This is the hand-held housing of a laboratory pipette, 50,000 a year, hung on the index finger and wiped with alcohol. Heights are from its foot, where a Ø16.8 shaft flange with a Ø13.8 spigot is clamped by an M18 × 1 nut. A Ø16.5 spring stands at 12 mm, and a sliding stop with a Ø19 flange must halt at 24.5. The metering unit above, Ø19.4 growing to Ø21, drops in from the top, is keyed by a 7.85 mm lug behind from 59.2, shows its figures in front from 63 to 81, and is held against 17 N by 1 mm catches: one 6 wide in front at 84, two 2.6 wide behind at 98.5, 7.3 either side. Its carry pinions reach 13.2 behind the axis, from 64 to 76, and its lid 15.5 in front, from 105 to 106.6. A Ø3 pushrod runs 17.8 behind the axis; its clip stops at 30.5, its Ø4.4 spring stands at 34, and its button lands at 94.8 on a 6° slope. Thumbs press with 35 N, and tips push the shaft up with 20 N.

The housing needs two long parallel bores, a finger rest and several stop faces in one piece, so it is moulded in PP, which also stands alcohol. The mould parts on the plane of symmetry; cores from both ends form the bores, with about 0.6° of draft. The window opening and the rear catch holes lie across the halves' travel, so a slide in front and one behind form them.

The spring sits in a narrower well. Where it widens at 24.5 mm, a shoulder overlaps the Ø19 flange by 0.65 mm round the front half and in short arcs behind: about 25 mm², so 35 N is 1.4 MPa. A cross wall separates the pushrod's passage. Its 3.5 mm web guides the rod in a Ø3.2 hole and takes the clip below and the spring above.

The window opening is 7.6 × 20.5 mm. Its rebate runs round the sides and foot only, so the upper edge keeps its full wall for the front catch. Two holes in the cross wall take the rear catches. An 8 mm slot keys the lug and opens the cross wall for the carry pinions, which stay 2.4 mm clear of the pushrod's spring; a round recess in front takes the lid. The hook projects 25 mm from the grip and is crowned across the finger.

CAD program (build123d, mm):

```python
"""Body. The foot is at z = 109, so z is the brief's height plus 109; y points forward, to the finger hook."""

from math import cos, pi, radians, sin, tan
from build123d import *

DRAFT = 0.01  # slope of long moulded walls
ON_BASE = (Align.CENTER, Align.CENTER, Align.MIN)
BLOWOUT = 3
BODY_Z, LEDGE_Z, TOP_Z = 119, 203.8, 218
KEY_SLOPE = 6  # of the ledge, and of the ejector button's rim, which stops on it
BODY_ROWS = [  # height, half width, front, back
    (119, 11.6, 11.6, 22.1), (133, 11.8, 11.9, 22.7), (147, 12, 12.2, 23.2), (161, 12.2, 12.4, 23.6),
    (175, 12.4, 12.5, 23.8), (187, 12.5, 12.6, 23.9), (196, 12.6, 12.7, 23.9), (202, 12.7, 12.8, 23.9),
    (206, 12.7, 13.1, 23.9), (209, 12.7, 14.2, 23.9), (211.2, 12.9, 16.1, 23.9), (212.8, 13.5, 18.8, 23.9),
    (214, 14.5, 22, 23.9), (215.8, 16.6, 26.8, 23.9)]
EGG = [(1, 0), (0.98, 0.25), (0.89, 0.5), (0.66, 0.75), (0.38, 0.92), (0, 1)]  # the grip's rear outline
SHIELD = [(1, 0), (0.7, 0.55), (0.4, 0.84), (0, 1)]  # outline of the ejector passage and button
HEAD_PLAN = [(11.6, -12.5), (12.8, -6), (13.3, 2), (13, 11), (11.8, 20), (9.6, 30), (6.4, 40)]
HOOK_Y, HOOK_Z = 22.5, 202.5  # centre of the hook's curve
HOOK_MIDDLE, HOOK_SIDE = (11.6, 15.5, 6), (12.6, 14.9, 30)  # inner and outer radius, end angle
CHEEK_Y, CHEEK_Z, CHEEK_R = 14.5, 188.3, (24.5, 26.7)  # the hook's edge runs on down the flanks: centre, radius in the middle and at the side
CHEEK_END = (12, -8.6, 202)  # where it runs out
BADGE_Y, BADGE_D, BADGE_DEPTH = 22, 11, 0.7
DISH_Y, DISH_R, DISH_Z = 6, 9.6, (207, 214)  # recess round the metering unit's lid, which cores the hook's root
OVAL_Y, OVAL_Z, OVAL_W, OVAL_L = -2.2, 159.5, 15.6, 40
RECESS = 0.25
FLOOR_Z, ROOM_R, ROOM_CORNER = 121, 9.7, 3
NECK_Z = 109
NECK_D = 18
NECK_BORE = 14
SLOT_Z, SLOT_W = 168, 8
WEB_Z, WEB_T = 139.5, 3.5
PASSAGE_TOP, PASSAGE_FOOT = (9.6, 12.1, 22.2), (8.7, 11.3, 20.7)  # half width, flat side, nose
STEP = [(-30, LEDGE_Z - (30 - PASSAGE_TOP[1]) * tan(radians(KEY_SLOPE))), (-PASSAGE_TOP[1], LEDGE_Z),
        (-PASSAGE_TOP[1] + 20 * DRAFT, LEDGE_Z + 20), (-30, LEDGE_Z + 20)]
WINDOW_Z, WINDOW_L, WINDOW_W, WINDOW_Y, WINDOW_RIM = 172.5, 20.5, 7.6, 11, 1
CYLINDER_Z = 138
DECK_Z = 172
STOP_FLANGE_T = 1.5
STOP_Z = CYLINDER_Z - STOP_FLANGE_T
WELL_R, WELL_TOP = 8.6, STOP_Z - BLOWOUT  # the body's well for the blow-out spring; its shoulder ends the stroke
PAWL_X = 7.3
PAWL_Y = -9.75
PAWL_W = 2.6
PAWL_Z = 207.5
PAWL_BARB = 3
EJECTOR_Y = -17.8
PUSHROD_D = 3
EJECTOR_SPRING_Z = WEB_Z + WEB_T


def room_r(z):
    """Radius of the body's bore."""
    return ROOM_R + DRAFT * (z - FLOOR_Z)


def room(r, z):
    """Section of the body's bore: round in front, cornered at the cross wall."""
    with BuildSketch(Plane.XY.offset(z)) as section:
        with BuildLine():
            ThreePointArc((r, 0), (0, r), (-r, 0))
            FilletPolyline((-r, 0), (-r, -r), (r, -r), (r, 0), radius=ROOM_CORNER + r - ROOM_R)
        make_face()
    return section.sketch.face()


def egg(z, half, front, back):
    """Section of the grip."""
    with BuildSketch(Plane.XY.offset(z)) as section:
        with BuildLine():
            side = [(half * sin(a * pi / 6), front * cos(a * pi / 6)) for a in range(3)] + [(half * u, -back * v) for u, v in EGG]
            Spline(side[::-1] + [(-x, y) for x, y in side[1:]], tangents=[(1, 0), (1, 0)], tangent_scalars=(1, 1))
        make_face()
    return section.sketch.face()


def shield(size, z, inset=0, corner=0.6):
    """Section of the ejector passage or button."""
    half, flat, nose = size[0] - 1.5 * inset, size[1] + inset, size[2] - inset
    side = [(half * u, -flat - (nose - flat) * v) for u, v in SHIELD]
    with BuildSketch(Plane.XY.offset(z)) as section:
        with BuildLine():
            Spline(side + [(-x, y) for x, y in side[-2::-1]])
            Line((-half, -flat), (half, -flat))
        make_face()
        fillet(section.vertices(), corner)
    return section.sketch.face()


def hook(x, inner, outer, end):
    """Side profile of the top plate and finger hook, with its rounded end."""
    def on(r, angle):
        return HOOK_Y + r * cos(radians(angle)), HOOK_Z + r * sin(radians(angle))
    rear = -PASSAGE_TOP[1] - 1
    with BuildSketch(Plane.YZ.offset(x)) as section:
        with BuildLine():
            Polyline(on(inner, 90), (rear, HOOK_Z + inner), (rear, HOOK_Z + outer), on(outer, 90))
            curve = ThreePointArc(on(outer, 90), on(outer, 60), on(outer, end))
            TangentArc(on(outer, end), on(inner, end), tangent=curve % 1)
            ThreePointArc(on(inner, end), on(inner, 60), on(inner, 90))
        make_face()
    return section.sketch.face()


def cheek(x, r):
    """Side profile of the raised flank under the top plate."""
    rear, top = -PASSAGE_TOP[1] - 2, HOOK_Z + HOOK_SIDE[1] - 1
    with BuildSketch(Plane.YZ.offset(x)) as section:
        with BuildLine():
            edge = CenterArc((CHEEK_Y, CHEEK_Z), r, 90, 65)
            Polyline(edge @ 1, (rear, (edge @ 1).Y), (rear, top), (HOOK_Y - 1, top), edge @ 0)
        make_face()
    return section.sketch.face()


def pawl_holes(depth):
    """Through the cross wall, behind the ejector button."""
    with BuildPart() as holes:
        with Locations((0, PAWL_Y + 0.5, PAWL_Z)), GridLocations(2 * PAWL_X, 0, 2, 1):
            Box(PAWL_W + 0.4, depth, PAWL_BARB + 0.2, align=(Align.CENTER, Align.MAX, Align.MAX))
    return holes.part


with BuildPart() as trim:
    with BuildSketch(Plane.XY.offset(LEDGE_Z - 10)):  # the head's flanks
        with BuildLine():
            Spline(HEAD_PLAN)
            Polyline(HEAD_PLAN[-1], (20, HEAD_PLAN[-1][1]), (20, HEAD_PLAN[0][1]), HEAD_PLAN[0])
        make_face()
        mirror(about=Plane.YZ)
    extrude(amount=30)
    with BuildSketch(Plane.YZ):  # step for the ejector button
        Polygon(*STEP, align=None)
    extrude(amount=20, both=True)
with BuildPart() as head:
    loft([hook(-14, *HOOK_SIDE), hook(0, *HOOK_MIDDLE), hook(14, *HOOK_SIDE)])
    add(trim.part, mode=Mode.SUBTRACT)
    fillet(head.faces().filter_by(GeomType.EXTRUSION).edges().filter_by_position(Axis.Y, 0, 2 * HOOK_Y), 0.7)
with BuildPart() as cheeks:
    loft([cheek(-14, CHEEK_R[1]), cheek(0, CHEEK_R[0]), cheek(14, CHEEK_R[1])])
    for side in (1, -1):
        split(bisect_by=Plane((side * CHEEK_END[0], *CHEEK_END[1:]), z_dir=(side, -0.3, -0.1)), keep=Keep.BOTTOM)
with BuildPart() as ovals:  # blank name panels
    with BuildSketch(Plane.YZ), Locations((OVAL_Y, OVAL_Z)):
        Ellipse(OVAL_W / 2, OVAL_L / 2)
    extrude(amount=15, both=True)
    loft([egg(z, half - RECESS, front - RECESS, back) for z, half, front, back in BODY_ROWS[1:6]], mode=Mode.SUBTRACT)
with BuildPart() as body:
    loft([egg(*row) for row in BODY_ROWS])
    fillet(body.edges().sort_by(Axis.Z)[0], 0.4)
    add(cheeks.part)
    add(trim.part, mode=Mode.SUBTRACT)
    add(head.part)
    add(ovals.part, mode=Mode.SUBTRACT)
    with Locations(Location((0, BADGE_Y, TOP_Z - BADGE_DEPTH), (-4, 0, 0))):  # label recess
        Cylinder(BADGE_D / 2, 2, align=ON_BASE, mode=Mode.SUBTRACT)
    with Locations((0, 0, NECK_Z)):
        Cylinder(NECK_D / 2, BODY_Z - NECK_Z, align=ON_BASE)
        Cone(NECK_BORE / 2, NECK_BORE / 2 - 0.15, FLOOR_Z - NECK_Z, align=ON_BASE, mode=Mode.SUBTRACT)
    loft([room(WELL_R, FLOOR_Z), room(WELL_R + 0.25, WELL_TOP)], mode=Mode.SUBTRACT)
    loft([room(room_r(z), z) for z in (WELL_TOP, DECK_Z, WINDOW_Z + WINDOW_L + 0.5, TOP_Z + 1)], ruled=True, mode=Mode.SUBTRACT)
    with Locations((0, DISH_Y, DISH_Z[0])):
        Cone(ROOM_R - DISH_Y, DISH_R, DISH_Z[1] - DISH_Z[0], align=ON_BASE, mode=Mode.SUBTRACT)
    with Locations((0, DISH_Y, DISH_Z[1])):
        Cone(DISH_R, DISH_R + 0.1, 5, align=ON_BASE, mode=Mode.SUBTRACT)
    loft([shield(PASSAGE_TOP, EJECTOR_SPRING_Z, 0.8), shield(PASSAGE_TOP, LEDGE_Z)], mode=Mode.SUBTRACT)
    loft([shield(PASSAGE_FOOT, BODY_Z), shield(PASSAGE_FOOT, WEB_Z, 0.22)], mode=Mode.SUBTRACT)
    with Locations((0, EJECTOR_Y, WEB_Z)):
        Cone(PUSHROD_D / 2 + 0.1, PUSHROD_D / 2 + 0.14, WEB_T, align=ON_BASE, mode=Mode.SUBTRACT)
    with BuildSketch(Plane.XY.offset(SLOT_Z)), Locations((0, -ROOM_R - 1)):  # way for the carry pinions
        Rectangle(SLOT_W, 5)
    extrude(amount=TOP_Z + 1 - SLOT_Z, taper=-0.6, mode=Mode.SUBTRACT)
    with Locations((0, WINDOW_Y, WINDOW_Z)):  # window and its rebate
        Box(WINDOW_W, 5, WINDOW_L, align=ON_BASE, mode=Mode.SUBTRACT)
    with BuildSketch(Plane.XZ.offset(-WINDOW_Y)), Locations((0, WINDOW_Z + (WINDOW_L - WINDOW_RIM) / 2)):
        RectangleRounded(WINDOW_W + 2 * WINDOW_RIM, WINDOW_L + WINDOW_RIM, WINDOW_RIM - 0.1)
    extrude(amount=-5, mode=Mode.SUBTRACT)
    add(pawl_holes(4), mode=Mode.SUBTRACT)

result = body.part
```
